The arm of an X-ray scanner stands on a welded aluminium column. This part is the column's top end, to which the arm is bolted.

Requirements:
- Column: 6061 tube, 140 outside, 130 bore, to be joined by TIG welding.
- Arm foot: a flat face, 151 outside and 110 bore, with four 8.5 mm holes on a 132 circle at 45°, 135° and so on. Two 8 mm dowels on a 128 circle, a round one at 90° and a diamond one at 270°, are pressed 8 mm deep into this part and stand up into the foot.
- Wires with small plugs pass down the middle; leave at least 60 mm.
- When a joint's brake slips, the arm loads this part with 195 N m, either tipping or twisting.
- Painted with the column, used indoors.
- 40 are needed each year.

A ring turned from heavy 6061 tube welds to the column without mixing alloys, and wastes little metal, as the 100 mm bore is mostly there already.

A 6 mm spigot, 129.4 mm across, drops into the column's bore and centres the ring for welding. The ring is 149 mm outside, so it overhangs the tube by 4.5 mm and gives the fillet weld a ledge.

It is 22 mm thick because of the M8 threads. They are 14 mm deep, and with drill run-out and point the holes reach almost 20 mm, still short of the weld. Tipping puts 195 / (2 × 0.093) = 1.05 kN on each of two screws. Twisting puts 195 / 0.128 = 1.5 kN on each dowel, in reamed holes 10 mm deep. Welding pulls the ring about, so it is welded on 23 mm thick; the arm's face is then skimmed to leave 22 mm, and the arm's holes are cut in the same setting.

CAD program (CadQuery, mm):

```python
"""Column flange."""

import cadquery as cq

COLUMN_D = 140
COLUMN_WALL = 5
CROWN_D = 149
CROWN_T = 22
CROWN_BORE = 100
CROWN_SPIGOT = 6
LEAD = 0.5
BREAK = 0.3  # chamfer on a cut edge that a hand meets
BASE_PCD = 132
PITCH = 1.25  # M8
POINT = 0.3


def hole_shape(*points):
    """A hole down from z = 0, revolved from its half profile."""
    return cq.Workplane("XZ").polyline(points).close().revolve(360, (0, 0), (0, 1))


def drill(body, hole, pcd, count, start):
    """Cuts a circle of holes into the body."""
    holes = (
        cq.Workplane("XY")
        .polarArray(pcd / 2, start, 360, count)
        .eachpoint(lambda loc: hole.val().moved(loc))
    )
    return body.cut(holes)


# M8 tapped, 14 deep
tap_r, tap_depth = 8 / 2, 14
tap_pilot, tap_deep = 8 - PITCH, tap_depth + 3 * PITCH
tapped = hole_shape(
    (0, 0),
    (tap_r, 0),
    (tap_r, -tap_depth),
    (tap_pilot / 2, -tap_depth),
    (tap_pilot / 2, -tap_deep),
    (0, -tap_deep - POINT * tap_pilot),
)

# 8 mm reamed, 10 deep
ream_r, ream_depth = 8 / 2, 10
ream_pilot = 8 - 0.15
reamed = hole_shape(
    (0, 0),
    (ream_r, 0),
    (ream_r, -ream_depth),
    (0, -ream_depth - POINT * ream_pilot),
)

r, bore, spigot = CROWN_D / 2, CROWN_BORE / 2, COLUMN_D / 2 - COLUMN_WALL - 0.3
foot = -CROWN_T - CROWN_SPIGOT

flange = (
    cq.Workplane("XZ")
    .polyline([
        (bore + LEAD, 0),
        (bore, -LEAD),
        (bore, foot),
        (spigot - 1, foot),
        (spigot, foot + 1),
        (spigot, -CROWN_T),
        (r - BREAK, -CROWN_T),
        (r, BREAK - CROWN_T),
        (r, -LEAD),
        (r - LEAD, 0),
    ])
    .close()
    .revolve(360, (0, 0), (0, 1))
)
flange = drill(flange, tapped, BASE_PCD, 4, 45)
flange = drill(flange, reamed, BASE_PCD - 4, 2, 90)

result = flange
```
